At the foot of each insulating pull rod in a three-pole breaker, a housing for the contact spring is cast into the epoxy; 4,500 a year are needed, and the resin, 59 mm across, must not let go of it. Measured upward from its open lower face, it takes a ring nut M42 × 1.5 from 0 to 7 mm, a 40 mm seat from 10 to 13 mm, and a stack of 40 mm disc springs from 13 to 35.5 mm that pushes up with 1,500 N, rising to 2,400 N. A stud's 19.9 mm guide, whose tip stands at 39.5 mm, slides up through the stack by 3.5 mm at each closing and must be kept in line.

Everything inside shares one axis, so the cup is turned, with spring bore, stud guide and thread cut in one chucking. Free-cutting steel is strong enough: the nut's 1,500 N pulls on 398 mm² at the thinnest wall, about 4 MPa.

The outside is 48 mm across and 50 mm high. A waist 2 mm deep locks it in the resin against pull-out. It sits 40 mm up, above the spring bore, where the steel is thick. The upper edge has a 5 mm radius, to spare the shrinking resin a sharp corner.

Inside, the thread is 9 mm long, followed by a 3 mm relief where the tool runs out. The spring bore of 40.4 mm guides the discs with 0.2 mm all round and ends at 35.5 mm, where the stack pushes. A 20 mm bore goes on to 45 mm, so the stud's tip has 5.5 mm for its 3.5 mm of travel.

The part in OpenSCAD (millimetres):

```openscad
// Rod cup. z points up, and its open lower face lies at z = 124, not at 0:
// take 124 off a height here to get the height above that face.

$fn = 192;

ROD_LOW = 124;
CUP_TOP = 174;
DISC_STACK_Z = 137;
DISC_STACK_H = 22.5;
ROD_CUP_D = 48;
CUP_THREAD = 42;
CUP_THREAD_L = 9;

eps = 0.01;

// Points of an arc about (u, v), from angle a to angle b.
function arc(u, v, radius, a, b, steps = 24) =
    [for (i = [0:steps])
        let (t = a + (b - a) * i / steps)
        [u + radius * cos(t), v + radius * sin(t)]];

// A hole from the open lower end up to z = top.
module drill(d, top) {
    translate([0, 0, ROD_LOW - eps])
        cylinder(d = d, h = top - ROD_LOW + eps);
}

module rod_cup_section() {
    r = ROD_CUP_D / 2;
    waist = CUP_TOP - 10;
    polygon(concat(
        [[0, ROD_LOW]],
        arc(r - 1, ROD_LOW + 1, 1, -90, 0),
        [
            [r, waist - 3],
            [r - 2, waist - 1],
            [r - 2, waist + 1],
            [r, waist + 3]
        ],
        arc(r - 5, CUP_TOP - 5, 5, 0, 90),
        [[0, CUP_TOP]]
    ));
}

module rod_cup() {
    difference() {
        rotate_extrude() rod_cup_section();
        drill(CUP_THREAD, ROD_LOW + CUP_THREAD_L + eps);  // M42 x 1.5
        translate([0, 0, ROD_LOW + CUP_THREAD_L])
            cylinder(d = CUP_THREAD + 0.4, h = 3);
        drill(40.4, DISC_STACK_Z + DISC_STACK_H);
        drill(20, CUP_TOP - 5);
    }
}

rod_cup();
```
